On a take-out robot the setter slides a small air cylinder along two rods and locks it by hand, without tools. This piece holds the cylinder.

Origin on the lower rod: u right, w up, depth back from the piece's front face, in mm.

- Rods: 25 at (0, 0) and 16 at (0, 58). Both are hardened and must not be marked.
- Cylinder: its flat side lies at u 33, with two M5 screws at w 16 and 44, depth 6. It pushes with 245 N and pulls with 206 N along the rods.
- Behind, a carriage comes up to depth 17. Its round nose, 34 across on the lower rod, comes up to depth 9.
- Resetting happens at each mould change. 300 a year.

To hold 245 N by friction of 0.15, the two halves of a bore must squeeze the shaft with 245 / 0.3 ≈ 820 N. A hand lever with an M6 screw does that, and a clamped bore leaves no mark as a set screw would.

The plate is 16 mm thick, milled from 6061. A 3 mm slit runs up from below, through the 25 mm bore, into a 16 mm hole halfway to the upper rod. Above that hole the halves stay joined, by 13 mm below the upper rod and 12 mm above it, so what flexes is the 8 mm wall left of the hole. The screw crosses 30 mm below the shaft, farther from this wall than the shaft is, so its force is multiplied.

The carriage's nose would strike a plain plate, so a recess 35 mm wide and 7.5 mm deep takes it with 0.5 mm to spare. The right edge stands at u 33 with two M5 threads for the cylinder.

The part in CadQuery (millimetres):

```python
"""Position plate."""

import cadquery as cq

EDGE = 0.5  # chamfer on edges and lead-in of seats
PITCH = {3: 0.5, 4: 0.7, 5: 0.8, 6: 1.0, 8: 1.25, 10: 1.5, 12: 1.25, 14: 1.5, 16: 1.0}  # M12, M14 and M16 are fine threads
CLEAR = {3: 3.4, 4: 4.5, 5: 5.5, 6: 6.6, 8: 8.5, 10: 11}
SHAFT_D = 25
ROD_D = 16
ROD_PITCH = 58
PLATE_HIGH = 78
END_LEFT = -16
END_CORNER = 10
POSITION_T = 16
POSITION_RIGHT = 33
POSITION_HEEL, POSITION_LUG_RIGHT, POSITION_LUG_LOW, POSITION_FILLET = 6, 14, -40, 7
POSITION_SLIT, POSITION_SCREW = 3, -30
POSITION_LEFT, POSITION_BULGE, POSITION_RECESS_D, POSITION_RECESS = -22, (14, 30), 35, 7.5  # room for the carriage's nose
KICK_Z = 30
KICK_SCREW_Y = 6
BLOCK_SCREWS = 14
M5_THREAD = 10


def across(x):
    """A workplane facing +X, with Y and Z as its axes."""
    return cq.Workplane("YZ", origin=(x, 0, 0))


def corner(x, z):
    """The outline's edge through the plate at a corner."""
    return cq.selectors.NearestToPointSelector((x, POSITION_T / 2, z))


throat = (POSITION_LUG_RIGHT, POSITION_HEEL - POSITION_RIGHT + POSITION_LUG_RIGHT)
outline = [
    (POSITION_LEFT, POSITION_LUG_LOW),
    (POSITION_LUG_RIGHT, POSITION_LUG_LOW),
    throat,
    (POSITION_RIGHT, POSITION_HEEL),
    (POSITION_RIGHT, PLATE_HIGH - END_CORNER),
    (POSITION_RIGHT - END_CORNER, PLATE_HIGH),
    (END_LEFT + END_CORNER, PLATE_HIGH),
    (END_LEFT, PLATE_HIGH - END_CORNER),
    (END_LEFT, POSITION_BULGE[1]),
    (POSITION_LEFT, POSITION_BULGE[0]),
]
plate = (
    cq.Workplane("XZ")
    .polyline(outline)
    .close()
    .extrude(-POSITION_T)
    .edges(corner(*throat) + corner(END_LEFT, POSITION_BULGE[1]))
    .fillet(POSITION_FILLET)
)

# shaft seat with its recess, and rod seats
plate = (
    plate.copyWorkplane(cq.Workplane("ZX", origin=(0, POSITION_T, 0)))
    .pushPoints([(0, 0)])
    .cboreHole(SHAFT_D, POSITION_RECESS_D, POSITION_RECESS)
    .pushPoints([(ROD_PITCH / 2, 0), (ROD_PITCH, 0)])
    .hole(ROD_D)
)

# outer edges and lead-ins on both faces, then the shaft seat's rim in the recess
floor = POSITION_T - POSITION_RECESS
reach = SHAFT_D / 2 + 1
shaft_rim = cq.selectors.BoxSelector((-reach, floor - 1, -reach), (reach, floor + 1, reach), boundingbox=True)
plate = plate.faces("<Y or >Y").edges().chamfer(EDGE)
plate = plate.edges(shaft_rim).chamfer(EDGE)

# clamping screw and slit
plate = (
    plate.copyWorkplane(across(POSITION_LUG_RIGHT))
    .pushPoints([(POSITION_T / 2, POSITION_SCREW)])
    .hole(CLEAR[6], POSITION_LUG_RIGHT)
    .copyWorkplane(across(0))
    .pushPoints([(POSITION_T / 2, POSITION_SCREW)])
    .hole(6, -POSITION_LEFT)
)
slit = (
    cq.Workplane("XY")
    .box(POSITION_SLIT, POSITION_T, ROD_PITCH / 2 - POSITION_LUG_LOW, centered=(True, False, False))
    .translate((0, 0, POSITION_LUG_LOW))
)
plate = plate.cut(slit)

# blind threads, drilled two pitches deeper
kick_screws = [(KICK_SCREW_Y, KICK_Z + s * BLOCK_SCREWS) for s in (-1, 1)]
plate = (
    plate.copyWorkplane(across(POSITION_RIGHT))
    .pushPoints(kick_screws)
    .hole(5, M5_THREAD)
    .pushPoints(kick_screws)
    .hole(5 - PITCH[5], M5_THREAD + 2 * PITCH[5])
)

result = plate
```
